On top of a survey drone's tail cone we want a small fixed fin that adds at least 80 cm² of side area far behind the centre of gravity. The cone is a 1 mm plastic skin of nearly elliptical section; measured from its rear end on the motor's axis, its crown is 45 mm high and its half width 45 mm at 49 mm forward, and they are 62 and 56 mm at 309 mm forward, with screw heads to keep free in the last 15 mm and a joint 459 mm forward. The fin is bonded on, flies at up to 33 m/s in sun and rain, and 100 are made a year.

At 33 m/s the air's pressure is 667 Pa, so a full sideslip puts about 667 × 0.0092 = 6 N on the fin. Low mass matters more than strength here, and a hollow PA12 sintering gives a closed streamlined shape without a tool.

The fin is 260 mm long at its foot and 42 mm high, with a leading edge that sweeps back 95 mm. That gives about 92 cm². It is 30 mm thick at the foot, which sets the glue lines under its two walls well apart, and thins toward a rounded top. The glue holds on the walls' edges alone, 1 to 2 mm wide; 6 N at 19 mm above the foot stress it by less than 0.1 MPa.

The side walls are about 1 mm where the section is thickest. They grow to 2 mm toward the rear end of the hollow, and thin to about 0.7 mm near the top. The last 22 mm before the trailing edge are solid, because the section there is less than 6 mm thick. The foot is open, so loose powder falls out, and it is cut to the cone's own curve with 0.17 mm of room for glue and the skin's oversize.

The model, in FreeCAD:

```python
"""Fin. y points to the nose and z up. The motor's axis is x = z = 0, and the cone's rear end lies at y = -1474."""

import math
import FreeCAD as App
import Part
from FreeCAD import Vector

COAT = 0.17
SKIN = 0.8
COVER = 1
DRAFT, BELLY_DRAFT = math.tan(math.radians(2)), math.tan(math.radians(3))  # the full belly has steep flanks
NOSE, TAIL_END = 712, -1474
FUSELAGE = [  # y, half width, height, depth, fullness above, fullness below
    (NOSE, 0, 0, 0, 2, 2.2), (690, 39, 19, 30, 2, 2.3), (640, 69, 36, 58, 2.1, 2.5), (560, 96, 54, 87, 2.2, 2.8),
    (460, 113, 68, 108, 2.2, 3.1), (300, 124, 80, 123, 2.3, 3.7), (150, 125, 90, 128, 2.6, 4.2), (-85, 116, 107, 125, 3.4, 4.4),
    (-250, 107, 107, 114, 3.4, 3.6), (-420, 92, 102, 97, 3, 2.9), (-600, 78, 93, 80, 2.7, 2.6), (-800, 67, 82, 67, 2.5, 2.5),
    (-1015, 60, 70, 58, 2.4, 2.4), (-1250, 54, 57, 50, 2.3, 2.3), (-1380, 48, 48, 46, 2.1, 2.1), (TAIL_END, 41.5, 41.5, 41.5, 2, 2)]
FIN = (-1165, -1425, 42, 15)  # front, rear, height, half thickness


def smooth(rows, x):
    """The row at x, on curves through the given rows that never overshoot them."""
    k = max(0, min(len(rows) - 2, sum(r[0] <= x for r in rows) - 1))
    step = lambda i: rows[i + 1][0] - rows[i][0]
    t, out = (x - rows[k][0]) / step(k), []
    for c in range(1, len(rows[0])):
        rate = lambda i: (rows[i + 1][c] - rows[i][c]) / step(i)

        def slope(i):
            if i in (0, len(rows) - 1):
                return rate(min(i, len(rows) - 2))
            a, b = 2 * step(i) + step(i - 1), step(i) + 2 * step(i - 1)
            return (a + b) / (a / rate(i - 1) + b / rate(i)) if rate(i - 1) * rate(i) > 0 else 0

        out.append((1 - t) ** 2 * ((1 + 2 * t) * rows[k][c] + t * step(k) * slope(k)) + t * t * ((3 - 2 * t) * rows[k + 1][c] + (t - 1) * step(k) * slope(k + 1)))
    return out


def steps(a, b, count):
    return [a + (b - a) * k / count for k in range(count + 1)]


def border(inside, a, b):
    """Where inside() stops being true on the way from a to b."""
    for _ in range(30):
        a, b = ((a + b) / 2, b) if inside((a + b) / 2) else (a, (a + b) / 2)
    return b


def curve(points, parameters):
    spline = Part.BSplineCurve()
    spline.interpolate(Points=points, Parameters=parameters)
    return spline.toShape()


def loft(wires):
    return Part.makeLoft(wires, True, False, False, 8)


def inward(at, y, inset):
    """The half width, height and depth that at(y) gives, inset square to their curves."""
    slopes = [math.atan2(a - b, 0.2) for a, b in zip(at(y - 0.2)[:3], at(y))]
    return [at(y + inset * math.sin(s))[i] - inset * math.cos(s) for i, s in enumerate(slopes)]


def hull_row(y, inset=0):
    """Half width, height, depth and the two fullnesses of the fuselage at y, inset below its surface."""
    rows = [(math.sqrt(NOSE - r[0]), *r[1:]) for r in FUSELAGE]
    at = lambda v: smooth(rows, math.sqrt(max(NOSE - v, 0)))
    return [*inward(at, y, inset), *at(y)[3:]]


def hull_x(y, z):
    """Half width of the fuselage at the height z."""
    w, up, down, n_up, n_down = hull_row(y)
    h, n, draft = (up, n_up, DRAFT) if z > 0 else (down, n_down, BELLY_DRAFT)
    return (w - draft * abs(z)) * max(1 - (abs(z) / h) ** n, 0) ** (1 / n)


def hull_z(x, y):
    """Height of the back."""
    return border(lambda z: hull_x(y, z) > abs(x), 0, 200)


def arch_points(w, h, n, count=20, draft=DRAFT):
    """Half an oval from +x over its crown to -x; n = 2 is an ellipse, more is fuller."""
    turns = [(math.cos(a), math.sin(a)) for a in steps(0, math.pi, count)]
    reach = [(abs(c) ** n + abs(s) ** n) ** (-1 / n) for c, s in turns]
    return [((w - draft * abs(h) * r * s) * r * c, h * r * s) for r, (c, s) in zip(reach, turns)]


def arch(y, side, inset=0):
    w, up, down, n_up, n_down = hull_row(y, inset)
    points = [Vector(x, y, z) for x, z in (arch_points(w, up, n_up) if side > 0 else arch_points(w, -down, n_down, draft=BELLY_DRAFT))]
    points[0].z = points[-1].z = 0
    return curve(points, [float(k) for k in range(len(points))])


def hull_stations(front, rear):
    a, b = (math.sqrt(NOSE - y) for y in (front, rear))
    us = steps(a, b, max(round((b - a) / 0.6), 5))
    ends = lambda p, q: [p + (q - p) * f for f in (0.2, 0.55)]  # closer at both ends
    return [NOSE - u * u for u in sorted([*us, *ends(*us[:2]), *ends(us[-1], us[-2])])]


def hull_wire(y, inset):
    return Part.Wire([arch(y, 1, inset), arch(y, -1, inset)])


def hull(front, rear, inset):
    return loft([hull_wire(y, inset) for y in hull_stations(front, rear)])


def nose(c, share):
    """Height of the nose over its greatest, at c of the way from crest to leading edge. The flatter side is fuller, so that its radius comes nearer to the other's."""
    return math.sqrt(max(1 - c * c, 0)) * (1 + 3.3 * max(0.5 - share, 0) * c ** 4)


def foil_z(row, x, y, side, inset=0):
    """The aerofoil: a round nose and crest, and a straight run to the trailing edge."""
    lead, crest, trail, up, down = row(x)
    h = up if side > 0 else down
    if y >= crest:
        return side * (h - inset) * nose((y - crest) / (lead - inset - crest), h / (up + down))
    s = (crest - y) / (crest - trail - min(inset, SKIN))
    return side * (SKIN - inset + (h - SKIN) * (1 - s * s / 0.64 if s < 0.4 else 1.25 * (1 - s)))


def foil_curve(row, x, side):
    """One side of the section at x, from the leading edge to the trailing edge."""
    lead, crest, trail, up, down = row(x)
    sweep, points = (row(x + 0.1)[0] - row(x - 0.1)[0]) / 0.2, []
    long, high = lead - SKIN * math.hypot(1, sweep) - crest, foil_z(row, x, crest, side, SKIN)
    inner = lambda a: Vector(x, crest + long * math.cos(a), math.copysign(1, a) * high * nose(math.cos(a), (up if side > 0 else down) / (up + down)))
    for a in (0, 0.07, 0.16, 0.28, 0.42, 0.58, 0.75, 0.94, 1.14, 1.35, math.pi / 2):  # round the nose the outline is set off square from an oval that lies SKIN inside it
        out = (inner(a + 0.01) - inner(a - 0.01)).cross(Vector(side, 0, 0))
        out.normalize()
        points.append(inner(a) + out * (SKIN * math.hypot(1, sweep * math.cos(a) * out.y)))
    points += [Vector(x, y, foil_z(row, x, y, side)) for y in steps(crest, trail, 8)[1:]]
    points[0].z = 0
    run = [0.0]
    for a, b in zip(points, points[1:]):
        run.append(run[-1] + (b - a).Length)
    return curve(points, [r / run[-1] for r in run])


def foil_wire(row, x):
    up, down = (foil_curve(row, x, side) for side in (1, -1))
    return Part.Wire([up, Part.makeLine(up.valueAt(up.LastParameter), down.valueAt(down.LastParameter)), down])


def fin_body(inset):
    front, rear, high, half = FIN

    def row(z):
        f = max(z, 0) / high
        lead, trail = front - 95 * f ** 1.6 - 4 * inset, rear + 12 * f ** 2 + 22 * inset
        return lead, lead - 0.28 * (lead - trail), trail, *[half * math.sqrt(1 - 0.993 * f * f) - inset] * 2

    slope = math.degrees(math.atan2(hull_z(0, front) - hull_z(0, rear), front - rear))
    base = App.Placement(Vector(0, rear, hull_z(0, rear)), App.Rotation(Vector(1, 0, 0), slope)) * App.Placement(Vector(0, -rear, 0), App.Rotation(Vector(0, 1, 0), -90))
    body = loft([foil_wire(row, z) for z in (-10 - inset, 0, 10, 19, 27, 33, 37.5, 40.3, 41.5, high)[:7 if inset else 10]])
    return body.transformed(base.toMatrix())


piece = fin_body(0)
piece = piece.cut(fin_body(COVER))
piece = piece.cut(hull(FIN[0] + 30, FIN[1] - 20, -COAT))

result = piece
Part.show(result)
```
